We need a support that carries a pallet shuttle's rail on a cross beam. Take as datum the corner between the rail's ledge and wall, with x away from the lane and z up.

- The rail is 4 mm sheet. Its ledge runs from x = 0 to -88, with its underside at z = -4 and bends at both edges (flat from -80 to -4). From its lane edge a lip hangs down to z = -32, with its inner face at x = -84. The back of its wall is at x = 4, flat up to z = 136.
- The wall has 9 mm holes for M8 at z = 75 and 115, over the beam's centreline.
- The beam is a steel box section, 50 wide and 60 high, running along x to x = 192. Its top is at z = -105.

The ledge brings down at most 8.6 kN, half a loaded shuttle. The wall must be held upright. Supports are needed for left and right rails, 1600 a year in all, indoors.

The load comes down beside the beam, so a flat gusset on the beam's side takes it in its own plane. I cut it by laser from 4 mm S235, bend one flange, weld it to the beam and powder coat both.

A step at z = -4 bears under the flat of the ledge from x = -79 to -4. That is 8600 / (75 x 4) = 29 MPa. The gusset overlaps the beam's side by 50 mm for the weld, and its foot runs out to x = 170.

The flange stands behind the wall from z = 45 to 135, below the wall's upper bend, with two 9 mm holes for the M8 screws. A small relief at its lower end lets it bend without tearing the gusset. There is also a notch, open to the outside, and two 12 mm holes.

Turned half round, the same piece fits the opposite rail, on the beam's other side. No left and right versions are needed.

The part in FreeCAD (millimetres):

```python
"""Rail support."""

import FreeCAD as App
import Part
from FreeCAD import Vector

CART_Z = 140  # the cart's lower edge above the floor: a truck's forks pass between belly and cross beams
PLATE_T, BEND_R = 4, 5  # the support's sheet, and its inside bend radius
LEDGE_Z = 25
RAIL_T = 4
RAIL_LEDGE = 88
BEAM = (1400, 50, 60)
SUPPORT_SCREW_ZS, SUPPORT_TOP, SUPPORT_FOOT, SUPPORT_FLANGE = (75, 115), 135, 170, 46  # heights of screws and top above the ledge, the foot's reach in x, and the flange's width
SUPPORT_HOLES, SUPPORT_HOLE_D = [(20, -15), (20, -80)], 12
CLEAR = {3: 3.4, 4: 4.5, 5: 5.5, 6: 6.6, 8: 9, 10: 11, 12: 13.5}
DOWN = Vector(0, 0, -1)
RIGHT = Vector(1, 0, 0)
BACK = Vector(0, 1, 0)


def bent_section(path, t, r, height):
    """Sheet of thickness t that lies left of a path, bent at its corners to the inside radius r."""
    ways = [(b - a).normalize() for a, b in zip(path, path[1:])]
    lefts = [Vector(-w.y, w.x, 0) * t for w in ways]
    shifts = [lefts[0], *((a + b) * (1 / (1 + a.dot(b) / t ** 2)) for a, b in zip(lefts, lefts[1:])), lefts[-1]]
    near, far = path, [p + s for p, s in zip(path, shifts)]
    sheet = Part.Face(Part.makePolygon([*near, *reversed(far), near[0]])).extrude(DOWN * height)
    for a, b, p, q in zip(ways, ways[1:], near[1:], far[1:]):
        inside, outside = (q, p) if a.cross(b).z > 0 else (p, q)
        for corner, radius in ((inside, r), (outside, r + t)):
            middle = corner + DOWN * (height / 2)
            edges = [e for e in sheet.Edges if e.CenterOfMass.distanceToPoint(middle) < 0.001]
            sheet = sheet.makeFillet(radius, edges)
    return sheet


def make_slot(x, y, z, length, width):
    """A slot along x through the plate, centred on x and z, with its overall length."""
    r = width / 2
    x1, x2 = x - length / 2 + r, x + length / 2 - r
    edges = [
        Part.LineSegment(Vector(x1, y, z - r), Vector(x2, y, z - r)),
        Part.Arc(Vector(x2, y, z - r), Vector(x2 + r, y, z), Vector(x2, y, z + r)),
        Part.LineSegment(Vector(x2, y, z + r), Vector(x1, y, z + r)),
        Part.Arc(Vector(x1, y, z + r), Vector(x1 - r, y, z), Vector(x1, y, z - r)),
    ]
    return Part.Face(Part.Wire([e.toShape() for e in edges])).extrude(BACK * PLATE_T)


def make_rail_support():
    """A gusset on the beam's side, with a step under the ledge and a flange behind the wall. It shares the rail's origin."""
    side, low, top = -BEAM[1] / 2 - PLATE_T, 10 - CART_Z - LEDGE_Z, SUPPORT_TOP
    beam_top, step = BEAM[2] - CART_Z - LEDGE_Z, RAIL_T + BEND_R - RAIL_LEDGE
    bend_end = RAIL_T + PLATE_T + BEND_R

    outline = [(step, low), (SUPPORT_FOOT, low), (SUPPORT_FOOT, beam_top + 10), (RAIL_T + 40, top), (bend_end, top),
               (bend_end, -RAIL_T), (step, -RAIL_T), (step, low)]
    support = Part.Face(Part.makePolygon([Vector(x, side, z) for x, z in outline])).extrude(BACK * PLATE_T)
    cuts = [make_slot(SUPPORT_FOOT - 25, side, beam_top + 40, 150, 56)]
    cuts += [Part.makeCylinder(SUPPORT_HOLE_D / 2, PLATE_T, Vector(x, side, z), BACK) for x, z in SUPPORT_HOLES]
    support = support.cut(cuts)

    path = [Vector(RAIL_T, side + SUPPORT_FLANGE, top), Vector(RAIL_T, side, top), Vector(RAIL_T + 30, side, top)]
    support = support.fuse(bent_section(path, PLATE_T, BEND_R, top - 45)).removeSplitter()

    cuts = [make_slot(bend_end, side, 45 - PLATE_T / 2, 2 * PLATE_T, PLATE_T)]
    cuts += [Part.makeCylinder(CLEAR[8] / 2, PLATE_T, Vector(RAIL_T, 0, z), RIGHT) for z in SUPPORT_SCREW_ZS]
    return support.cut(cuts).removeSplitter()


result = make_rail_support()
Part.show(result)
```
